Users align two laser beams by watching their spots on a small glass screen, and this part holds it.

Its underside is level, 104 mm above the deck. In that plane, x runs to the user's right and y away from the user. Two supports end there, each with an M6 thread: one at (−25.5, 18), and a pillar 20 mm across at (77, −9). The light crosses the plane at (62, 24) and rises at 24 degrees towards +x; it must reach the screen freely near (90, 28).

The screen is dark glass, 67.6 × 51.6 × 3 mm, with its corners rounded to a radius of 5.3 mm. It should lean towards the user, and be shaded from the left and from the near edge. Another optic's housing stands 1 mm higher than the plane, in front of y = −12, and reaches to x = 36. We would like a spare M6 thread for a bigger shade. Two a year.

The screen needs a sloping seat with an opening below it and a wall beside it. One block of 6061, 157 mm long and 42 mm high, gives all three, and is milled from both sides.

The right part is cut down to a desk that rises 18 degrees away from the user. A recess 3.5 mm deep holds the glass, over a window of 58 × 40 mm that passes the slanting light. In x, the glass rests on nearly 5 mm at each side. The left part keeps its full height and shades the screen.

In front of the desk a lip, 18 mm wide and 12 mm high, shades the near edge and reaches the pillar's screw. It starts at x = 40, clear of the housing in front.

Both M6 heads are sunk, on seats 15 and 6 mm above the underside. The spare M6 thread is in the front of the tall part. Slope, recess and the bevel on the left are cut on an angle plate.

The part in build123d (millimetres):

```python
"""Viewer block."""

import math
from collections import defaultdict
from build123d import *

DOWN = Vector(0, 0, -1)
NORTH = Vector(0, 1, 0)
ON_BASE = (Align.CENTER, Align.CENTER, Align.MIN)
COARSE = {3: 0.5, 4: 0.7, 5: 0.8, 6: 1, 8: 1.25, 10: 1.5, 12: 1.75}  # ISO 261 pitches
CLEAR = {3: 3.4, 4: 4.5, 5: 5.5, 6: 6.6, 8: 9, 10: 11}  # ISO 273 clearance holes
HEAD_ROOM = {3: 6.5, 4: 8, 5: 10, 6: 11, 10: 18}  # counterbores for ISO 4762 heads


def polar(radius, angle):
    return radius * math.cos(math.radians(angle)), radius * math.sin(math.radians(angle))


GRID = 25
VIEWER_XY = (0, -118)
VIEWER_TURN = -8
VIEWER_X, VIEWER_DEPTH, VIEWER_H, VIEWER_BEVEL, VIEWER_R, VIEWER_SEAT = (-35, 122), 58, 42, 14, 8.5, 15
VIEWER_SPARE_XZ = (-24, 22)  # an M6 thread in the front takes a shade for the screen
DESK_X, DESK_H, DESK_SLOPE = 48, 7, 18
LIP_X, LIP_W, LIP_H = 40, 18, 12
SCREEN_X = (51, 119)
SCREEN_Y = (5, 57)
SCREEN_R = 5.5
SCREEN_RECESS = 3.5
WINDOW_X, WINDOW_Y = (56, 114), (10, 50)
UPRIGHT_XY = (-GRID, -4.5 * GRID)
UPRIGHT_TAP_Y = 16
VIEWER_PILLAR_XY = (3 * GRID, -5.5 * GRID)


def beyond(place, distance, angle):
    return tuple(Vector(place) + polar(distance, angle))[:2]


def seen_from(origin, angle, place):
    """Where place lies in a frame on origin that is turned by angle."""
    return tuple((Vector(place) - Vector(origin)).rotate(Axis.Z, -angle))[:2]


THREADS = defaultdict(list)


def thread(name, male, d, pitch, start, end):
    THREADS[name].append({"male": male, "d": d, "pitch": pitch, "from": list(Vector(start)), "to": list(Vector(end))})


def holes(d, places, way, depth):
    """Flat-bottomed holes from each place along way."""
    with Locations(*[Plane(origin=Vector(place), z_dir=way) for place in places]):
        Cylinder(d / 2, depth, align=ON_BASE, mode=Mode.SUBTRACT)


def tapped(name, d, places, way, depth, blind=False, pitch=None):
    """Threads at their major diameter; a blind one is drilled three pitches deeper."""
    pitch = pitch or COARSE[d]
    holes(d, places, way, depth)
    if blind:
        holes(d - pitch, places, way, depth + 3 * pitch)
    for place in places:
        thread(name, False, d, pitch, place, Vector(place) + way * depth)


def counterbored(size, places, way, head, depth):
    holes(HEAD_ROOM[size], places, way, head)
    holes(CLEAR[size], places, way, depth)


def plate(x, y, radius=0, z=0):
    """A rectangle from x[0] to x[1] and y[0] to y[1], with round corners."""
    with BuildSketch(Plane.XY.offset(z)) as outline:
        with Locations((sum(x) / 2, sum(y) / 2)):
            if radius:
                RectangleRounded(x[1] - x[0], y[1] - y[0], radius)
            else:
                Rectangle(x[1] - x[0], y[1] - y[0])
    return outline.sketch


DESK = Location((0, 0, DESK_H), (DESK_SLOPE, 0, 0))
VIEWER_SCREWS = [seen_from(VIEWER_XY, VIEWER_TURN, place) for place in (beyond(UPRIGHT_XY, UPRIGHT_TAP_Y, VIEWER_TURN + 90), VIEWER_PILLAR_XY)]

left, right = VIEWER_X
with BuildPart() as part:
    with BuildSketch() as outline:
        Polygon((left, 0), (LIP_X, 0), (LIP_X, -LIP_W), (right, -LIP_W), (right, VIEWER_DEPTH), (left, VIEWER_DEPTH), align=None)
        fillet(outline.vertices().sort_by_distance((LIP_X, 0))[0], VIEWER_R)
        fillet(outline.vertices().group_by(Axis.X)[-1], 4)
        add(plate(WINDOW_X, WINDOW_Y, SCREEN_R), mode=Mode.SUBTRACT)
    extrude(amount=VIEWER_H)
    chamfer(part.edges().filter_by(Axis.Y).group_by(Axis.Z)[-1].sort_by(Axis.X)[0], VIEWER_BEVEL)
    extrude(plate(VIEWER_X, (-LIP_W, 0), z=LIP_H), VIEWER_H, mode=Mode.SUBTRACT)
    extrude(DESK * plate((DESK_X, right + 2 * VIEWER_R), (0, VIEWER_DEPTH + 3 * VIEWER_R), VIEWER_R), 2 * VIEWER_H, mode=Mode.SUBTRACT)
    extrude(DESK * plate(SCREEN_X, SCREEN_Y, SCREEN_R), -SCREEN_RECESS, mode=Mode.SUBTRACT)
    for place, top, seat_z in zip(VIEWER_SCREWS, (VIEWER_H, LIP_H), (VIEWER_SEAT, LIP_H - 6)):
        counterbored(6, [(*place, top)], DOWN, top - seat_z, top)
    tapped("Viewer block", 6, [(VIEWER_SPARE_XZ[0], 0, VIEWER_SPARE_XZ[1])], NORTH, 7, blind=True)

result = part.part
```
